Four of these hold the load-carrying rails of a seed drone at a set distance below its body, which makes 160 a year. Each stands on a 19.05 mm square rail whose top has a flat about 15 mm wide, reaches the underside of the body plate 48.05 mm above, and surrounds an M5 bolt that runs from the rail into a threaded post above the plate. When the drone lands hard while drifting, the legs bend each joint with about 25 N m; it works outdoors.

The bolt can only pull, so the end faces must turn the bending into pressure at one edge. With a face radius of 7.5 mm the bolt sees about 25 / 0.0075 = 3.3 kN. A 10 mm pillar would raise that to more than 5 kN, so I use the widest stock bar that still sits on the rail's flat: 15.875 mm. With 0.4 mm chamfers its face is 15.1 mm across.

The 5.5 mm hole clears the M5 bolt and leaves a wall of 5.2 mm. Bending stress in the pillar is about 65 MPa, low for 6061-T6.

Length matters more than diameter, because four unequal pillars would twist the rails. The bar is therefore faced at both ends to 48.05 mm. It is drilled from both ends, so the drill wanders less, and then anodised.

The part in build123d (millimetres):

```python
"""Pillar."""

from build123d import *

CLEAR = {3: 3.4, 4: 4.5, 5: 5.5}  # clearance holes, ISO 273 medium
EDGE = 0.4  # chamfer on the outer edge of each end
ARM_Z = 622
GAP = 50
PLATE_T = 1.9
FLOOR_Z = ARM_Z - GAP / 2
BELLY_Z = FLOOR_Z - PLATE_T
RAIL_Z = 528
RAIL_A = 19.05
RAIL_TOP = RAIL_Z + RAIL_A
PILLAR_D = 15.875
PILLAR_L = BELLY_Z - RAIL_TOP


def half_section(points):
    return Face(Wire.make_polygon([(r, 0, z) for r, z in points]))


def sleeve_profile(d, length, edge=EDGE):
    return [(d / 2 - edge, 0), (d / 2, edge), (d / 2, length - edge), (d / 2 - edge, length)]


with BuildPart() as pillar:
    revolve(half_section([(0, 0), *sleeve_profile(PILLAR_D, PILLAR_L), (0, PILLAR_L)]), Axis.Z)
    Hole(CLEAR[5] / 2)

result = pillar.part
```
